A robot's sheet cover has a raised nose above its sloping front. This part closes one side of the nose; there is one on each side.

Datum: the nose's front plane and the slope's lower crease. d is the distance back, h the height, in mm.
- The slope's outer face rises from h = 0 at d = −2 to h = 94 at d = 300. The sheet is 1.9 thick. The part stands in the edge of an opening in it that ends at d = 302 and, at the front, runs on down through the upright skirt below the crease.
- The nose roof's underside is at h = 92 behind d = 68 and falls straight to h = 68.6 at d = 0.
- A plate frame 4.8 thick stands between the two sides at the front. Its ears reach outward below h = −10.
- The roof carries a 0.9 kg scanner.
- Dust must stay out of the side joints, and the outside is painted.

40 a year.

The side is flat and upright, so a flat blank does the job. I laser-cut it from 5052 sheet of 1.9 mm, the same as the slope, so the joints between them weld evenly. One outline serves left and right.

The top edge follows the roof's underside, with a 3 mm round at its bend, and carries the roof along its length. The front edge runs down to h = −9, covers the end of the frame and stops 1 mm above its ears; the weld closes this last 1 mm. An end at h = −4 would be too short: it would leave a hole 6 mm high and 2 mm wide between the frame and the skirt, and dust would get in there.

The lower edge doesn't end at the slope. Over most of its length it hangs 12 to 15 mm below the slope's outer face, so the plate passes right through the opening and gives the weld a full corner without exact trimming. At the back the blank ends at d = 299, 3 mm inside the opening, with a blunt end 10 mm high instead of a thin point.

CAD program (OpenSCAD, mm):

```openscad
// Nose cheek. Lies flat: x toward the robot's back, y up. The brief's datum (d = 0, h = 0) is at x = -428.1, y = 351.

$fn = 96;

SHEET_14 = 1.9;
PLATE_3_16 = 4.76;
COVER_Y = 430;
SKIRT_TOP = 351;
DECK_Y = 128;
DECK_Z = 445;
NOSE_TOP = 421;
NOSE_BREAK = 360;
NOSE_BACK = COVER_Y - SHEET_14;  // the nose's front plane, d = 0, is at x = -NOSE_BACK

ROOF_END = DECK_Y - 2;
NOSE_SLOPE = atan((DECK_Z - NOSE_TOP) / (COVER_Y - NOSE_BREAK));

t = SHEET_14;
front = NOSE_BACK - PLATE_3_16;
low = SKIRT_TOP - 9;  // 1 above the frame's ears, for the weld to close
knee = NOSE_BREAK - t * tan(NOSE_SLOPE / 2);
under = DECK_Z - t;
knee_r = 3;

// Points on an arc about c, from angle a0 to a1.
function arc(c, r, a0, a1) =
    let (n = ceil($fn * abs(a1 - a0) / 360))
    [for (i = [0 : n]) let (a = a0 + (a1 - a0) * i / n) c + r * [cos(a), sin(a)]];

module cheek() {
    linear_extrude(height = t)
        polygon(concat(
            [
                [-NOSE_BACK, low],
                [-front + 14, low],
                [-ROOF_END - 3, DECK_Z - 12],
                [-ROOF_END - 3, under]
            ],
            arc([-knee + knee_r * tan(NOSE_SLOPE / 2), under - knee_r], knee_r, 90, 90 + NOSE_SLOPE),
            [[-NOSE_BACK, under - (NOSE_BACK - knee) * tan(NOSE_SLOPE)]]
        ));
}

cheek();
```
